After a wheel alignment, an adjustable ball joint must not turn in the control arm. This part lies under its top nut and locks the threaded post to the arm. Heights are from the arm's upper face.

Neighbours:
- Arm: steel, with a 44.5 mm hole and a flat face 58 mm across.
- Post: 19.05 mm thread with two flats, 16 mm apart.
- Nut: 28.6 mm across flats. It must seat no higher than 10 mm.
- In the arm's hole: a steel boss, its top 0.5 to 3.5 mm down. It has a 34.5 mm recess with a floor 6.5 to 9.5 mm down.

Duty:
- 52 kN from the nut.
- Help friction elsewhere to resist 74 N m on the post.
- Turn with the post while the nut is eased.
- Road salt and spray.

Quantity: 20,000 a year.

To lock, the underside must dig into the arm, so the washer is hardened 42CrMo4 with 96 radial teeth.

The teeth are pointed, with lands of 0.15 mm. At 51 mm across, the washer meets the arm over 3.25 mm outside the hole. That makes 96 x 0.15 x 3.25 = 47 mm², and 52 kN gives about 1,100 MPa, enough to mark steel. The 90 degree grooves deepen outward, so the lands stay narrow along their length.

The nut pushes near the middle while the teeth stand at the rim, which would dish a plain disc. A 34 mm hub, 5.5 mm deep, thickens the middle from 8 to 13.5 mm. It stays at least 1 mm off the recess's floor.

The hole is 16.4 mm across its flats, so it slides over the post yet turns with it.

It is turned from bar. Hole and teeth are milled before hardening. After zinc plating it is baked, because hardened steel can crack from hydrogen.

CAD program (CadQuery, mm):

```python
"""Serrated washer."""

from math import pi
import cadquery as cq

EDGE = 0.5
WASHER_D, WASHER_T, WASHER_BEVEL = 51, 8, (2.5, 1.3)
TEETH, TOOTH_LAND = 96, 0.15
TEETH_D = 43  # where the teeth run out
HUB_D, HUB_H, HUB_R = 34, 5.5, 0.8  # keeps the washer from dishing under the nut's 52 kN
KEY_D, KEY_AF, KEY_R = 20, 16.4, 3.5  # clears the post's corners by 0.13


def tooth_height(r):
    """The 90 degree grooves deepen toward the rim, so that the teeth are pointed all along."""
    return pi * r / TEETH - TOOTH_LAND / 2


rim, high = WASHER_D / 2, tooth_height(TEETH_D / 2)
run = rim + EDGE - TEETH_D / 2
profile = cq.Wire.makePolygon(
    [
        cq.Vector(TEETH_D / 2, -2 * high, -high),
        cq.Vector(TEETH_D / 2, 2 * high, -high),
        cq.Vector(TEETH_D / 2, 0, high),
    ],
    close=True,
)
groove = cq.Solid.extrudeLinear(profile, [], cq.Vector(run, 0, run * pi / TEETH))
vee = (
    cq.Workplane("YZ", origin=(TEETH_D / 2, 0, 0))
    .polyline([(0, -high), (2 * high, -high), (0, high)]).close()
    .revolve(180, (0, 0, 0), (0, 1, 0))
    .union(cq.Workplane(obj=groove))
)
vees = cq.Workplane().polarArray(0, 0, 360, TEETH).eachpoint(lambda loc: vee.val().moved(loc))

key = (
    cq.Workplane(origin=(0, 0, -WASHER_T)).circle(KEY_D / 2).extrude(2 * WASHER_T)
    .intersect(cq.Workplane(origin=(0, 0, -WASHER_T)).rect(KEY_AF, WASHER_D).extrude(2 * WASHER_T))
    .edges("|Z").fillet(KEY_R)
)

washer = (
    cq.Workplane("XZ")
    .moveTo(0, -HUB_H)
    .lineTo(HUB_D / 2 - EDGE, -HUB_H)
    .lineTo(HUB_D / 2, -HUB_H + EDGE)
    .lineTo(HUB_D / 2, -HUB_R)
    .tangentArcPoint((HUB_D / 2 + HUB_R, 0), relative=False)
    .lineTo(rim, 0)
    .lineTo(rim, WASHER_T - WASHER_BEVEL[1])
    .lineTo(rim - WASHER_BEVEL[0], WASHER_T)
    .lineTo(0, WASHER_T)
    .close()
    .revolve(360, (0, 0, 0), (0, 1, 0))
    .cut(key)
    .cut(vees)
)

result = washer
```
